- Holds an echo sounder's transducer in the bottom of a plastic survey boat. The transducer must come out from below without opening the hull.
- Datum: inner face of the hull bottom, z up. The wall is ASA, 3 mm thick, with a 94 mm hole.
- Transducer: flange 88 × 6 mm with four M4 countersunk screws on a 75 mm circle; body 59.8 mm across and 24 mm high without its cable outlet, with an O-ring 14 mm above its face. The face must sit 1 mm inside the hull's outer surface.
- An equipment tray lies from z = 22 to 24. The well must locate it sideways in a 72.5 mm wide slot and let it slide fore and aft.
- Always under water outside, dry inside. 150 a year.

The well has to line up three things: hull, transducer and tray. All its faces are round, so I turn it from ABS, which bonds to the ASA hull.

Outside, a 93.5 mm spigot centres it in the hull's hole, and a 118 mm flange, 6 mm thick, gives the bond.

Inside the spigot an 88.5 mm recess takes the transducer's flange. Its seat lies at z = 4, so the face ends 1 mm inside the hull's surface and is not the first thing to scrape. Above it a 60 mm bore seals on the O-ring, with a tapered mouth so that the ring is not cut.

Four blind holes take M4 brass inserts. The 98 mm body rises to z = 16 over them and leaves 3 mm above the drill points, so no screw opens a way for water. Above that a 72 mm pilot reaches z = 24 and locates the tray sideways.

The part in build123d (millimetres):

```python
"""Transducer well. Its spigot stands in the keel's hole, and its pilot in the tray's. The transducer goes in from outside."""

import math
from build123d import *

ON = (Align.CENTER, Align.CENTER, Align.MIN)
WALL = 3
SONAR_D = 60
SONAR_FLANGE_D = 88
SONAR_FLANGE_T = 6
SONAR_SUNK = 1
WELL_D, WELL_FLANGE_T, WELL_BODY_D, WELL_BODY_H, WELL_PILOT_D, WELL_HOLE, WELL_PLAY = 118, 6, 98, 16, 72, 94, 0.25
WELL_SEAT, WELL_DRILLED = SONAR_SUNK + SONAR_FLANGE_T - WALL, 7.5
WELL_SCREWS = [(37.5 * math.cos(a), 37.5 * math.sin(a)) for a in (math.radians(45 + 90 * k) for k in range(4))]
POST_H = 22
TRAY_T = 2


def lathe(profile, mode=Mode.ADD):
    """Revolves a profile of (radius, z) about z into the part being built."""
    with BuildSketch(Plane.XZ) as section:
        Polygon(*profile, align=None)
    revolve(section.sketch, Axis.Z, mode=mode)


def bore(points, d, z0, z1, point=0):
    """Holes along z from z0 to z1; with point, they end in a drill's cone of that angle."""
    way = 1 if z1 > z0 else -1
    with Locations(*[Plane((x, y, z0), z_dir=(0, 0, way)).location for x, y in points]):
        Cylinder(d / 2, abs(z1 - z0), align=ON, mode=Mode.SUBTRACT)
        if point:
            with Locations((0, 0, abs(z1 - z0))):
                Cone(d / 2, 0, d / 2 / math.tan(math.radians(point / 2)), align=ON, mode=Mode.SUBTRACT)


r, recess, spigot, pilot, top = SONAR_D / 2, SONAR_FLANGE_D / 2 + WELL_PLAY, WELL_HOLE / 2 - WELL_PLAY, WELL_PILOT_D / 2, POST_H + TRAY_T
with BuildPart() as well:
    lathe([(r, top), (r, WELL_SEAT + 2.5), (r + 1, WELL_SEAT), (recess, WELL_SEAT), (recess, -WALL), (spigot - 0.5, -WALL), (spigot, 0.5 - WALL),
           (spigot, 0), (WELL_D / 2, 0), (WELL_D / 2, WELL_FLANGE_T), (WELL_BODY_D / 2, WELL_FLANGE_T), (WELL_BODY_D / 2, WELL_BODY_H),
           (pilot, WELL_BODY_H), (pilot, top - 0.8), (pilot - 0.8, top)])
    bore(WELL_SCREWS, 5, WELL_SEAT, WELL_SEAT + WELL_DRILLED, 118)

result = well.part
```
